Heights are in mm above the tube's tip.

- Job: clear, single-use vessel for 1.5 mL, with room for the sample to freeze; pellet and last drops gather at the bottom.
- Hangs in holes 11.0 to 11.6 across, 39 deep. Some 11.0 holes have 15 inward teeth, 1.0 wide, tips on a 9.6 circle, 0.5 to 5.5 below the top face; they must stop it turning.
- Screw cap: thread 10.3 over the crest, pitch 2.1, one right-hand start, two turns from 40.2; ridge 0.9 wide at the neck, 0.4 at the crest. Cap bore 9.6; mouth at 38.75 when shut.
- O-ring lands on the rim at 46; a 7.6 plug enters the mouth.
- Loose tether ring, bore 10.6, lies from 36.8 to 37.7. It is pushed on from above and must resist a 5 N pull.
- Loads: 20,000 x g in a 45° rotor, 1.7 bar inside, 150 N mm.
- -80 to 121 °C; ethanol, bleach.
- 10 million a year.

Steam, cold and wiping point to medical polypropylene, and 10 million a year to injection moulding, gated at the tip.

The neck is 9.3 mm, 0.15 mm a side inside the cap. A wall of 0.6 mm at the rim gives an 8.1 mm mouth and 1.70 mL in all, enough for 1.63 mL of ice. The wall grows to 0.85 mm at the cone, where spinning presses hardest. Bore and barrel taper so that core and cavity release.

A 12.3 mm flange at 35.1 mm carries the tube in its hole. Below it, 15 ribs, 0.7 mm wide and 10.5 mm across, pass between the rack's teeth and take the torque.

The tether ring turns on a 10.4 mm seat, 1.1 mm high. The 11.3 mm bead above overlaps its bore by 0.35 mm a side, and its top edge is rounded where the ring is pushed on. The bead ends at 38.5 mm, 0.25 mm short of the shut cap, so the cap tightens on the O-ring.

The thread runs out into the neck at both ends.

The part in build123d (millimetres):

```python
"""Tube."""

from math import asin, atan2, degrees, hypot, isclose, radians, tan
from build123d import *

WALL, CONE_WALL = 0.6, 0.85  # thin in the neck for headspace, thick where spinning presses the sample hardest
DRAFT, EDGE_R, CORNER_R = 0.5, 0.1, 0.25
TUBE_L, TIP_R = 46, 2.2
CONE_D, CONE_L = 8.8, 15.5
COLLAR_D, COLLAR_L = 10.5, 5.3
RIBS, RIB_W, RIB_DEPTH, RIB_R = 15, 0.7, 1, 0.15
FLANGE_D, FLANGE_Z, FLANGE_H = 12.3, 35.1, 1.6
SEAT_D, SEAT_H = 10.4, 1.1  # the tether ring turns here
BEAD_D, BEAD_H = 11.3, 0.7  # keeps the ring below it
NECK_D = 9.3
BORE_D = NECK_D - 2 * WALL  # 1.7 mL to the rim: room for 1.5 mL to freeze
TAPER_Z = FLANGE_Z - COLLAR_L / 2  # the wall thickens from here to the cone
SEAT_Z = FLANGE_Z + FLANGE_H
BEAD_Z = SEAT_Z + SEAT_H
BEAD_TOP = BEAD_Z + BEAD_H
THREAD_D, PITCH, TURNS = 10.3, 2.1, 2
THREAD_Z, THREAD_START = 40.2, 240  # height and bearing of its lower end
ROOT_W, CREST_W, ROOT_SUNK = 1, 0.4, 0.1
RUN_OUT_R, RUN_OUT_ANGLE = 1.5, 60


def neck_thread():
    """A trapezoidal ridge that runs out into the neck at both ends."""
    root, crest = NECK_D / 2 - ROOT_SUNK, THREAD_D / 2
    with BuildSketch(Plane.XZ) as section:
        Polygon((root, -ROOT_W / 2), (crest, -CREST_W / 2), (crest, CREST_W / 2), (root, ROOT_W / 2), align=None)
    with BuildLine() as path:
        Helix(PITCH, PITCH, crest)
    turn = sweep(section.sketch, path.line, is_frenet=True, mode=Mode.PRIVATE)
    first, last = (revolve(section.sketch, Axis((crest - RUN_OUT_R, 0, 0), (0, 0, way)), RUN_OUT_ANGLE, mode=Mode.PRIVATE) for way in (-1, 1))
    ridge = [first, *(Pos(0, 0, n * PITCH) * turn for n in range(TURNS)), Pos(0, 0, TURNS * PITCH) * last]
    return [Pos(0, 0, THREAD_Z) * Rot(0, 0, THREAD_START) * part for part in ridge]


rise = CONE_L - TIP_R
cone_angle = degrees(atan2(CONE_D / 2, rise) - asin(TIP_R / hypot(CONE_D / 2, rise)))
taper_r = BORE_D / 2 - (TUBE_L - TAPER_Z) * tan(radians(DRAFT))
with BuildPart() as tube:
    with BuildSketch(Plane.XZ) as profile:
        with BuildLine():
            tip = CenterArc((0, TIP_R), TIP_R, -90, 90 - cone_angle)
            well = CenterArc((0, TIP_R), TIP_R - CONE_WALL, -90, 90 - cone_angle)
            Polyline(tip @ 1, (CONE_D / 2, CONE_L), (NECK_D / 2, FLANGE_Z),
                     (FLANGE_D / 2, FLANGE_Z), (FLANGE_D / 2, SEAT_Z), (SEAT_D / 2, SEAT_Z), (SEAT_D / 2, BEAD_Z),
                     (BEAD_D / 2, BEAD_Z), (BEAD_D / 2, BEAD_TOP), (NECK_D / 2, BEAD_TOP), (NECK_D / 2, TUBE_L),
                     (BORE_D / 2, TUBE_L), (taper_r, TAPER_Z), (CONE_D / 2 - CONE_WALL, CONE_L), well @ 1)
            Line(well @ 0, tip @ 0)
        make_face()
        rim = profile.vertices().group_by(Axis.Y)[-1]
        seat_corners = profile.vertices().filter_by(lambda v: isclose(v.X, SEAT_D / 2))
        bead_edge = profile.vertices().filter_by(lambda v: isclose(v.X, BEAD_D / 2) and isclose(v.Y, BEAD_TOP))
        fillet(rim + seat_corners + bead_edge, EDGE_R)
        fillet(profile.vertices().filter_by(lambda v: isclose(v.X, NECK_D / 2) and v.Y < THREAD_Z), CORNER_R)
    revolve(axis=Axis.Z)
    # Ribs for a toothed rack
    with BuildSketch(Plane.XY.offset(FLANGE_Z)):
        with PolarLocations(COLLAR_D / 2, RIBS, start_angle=90):
            RectangleRounded(RIB_DEPTH, RIB_W, RIB_R, align=(Align.MAX, Align.CENTER))
    extrude(amount=-COLLAR_L, taper=DRAFT)
    add(neck_thread())

result = tube.part
```
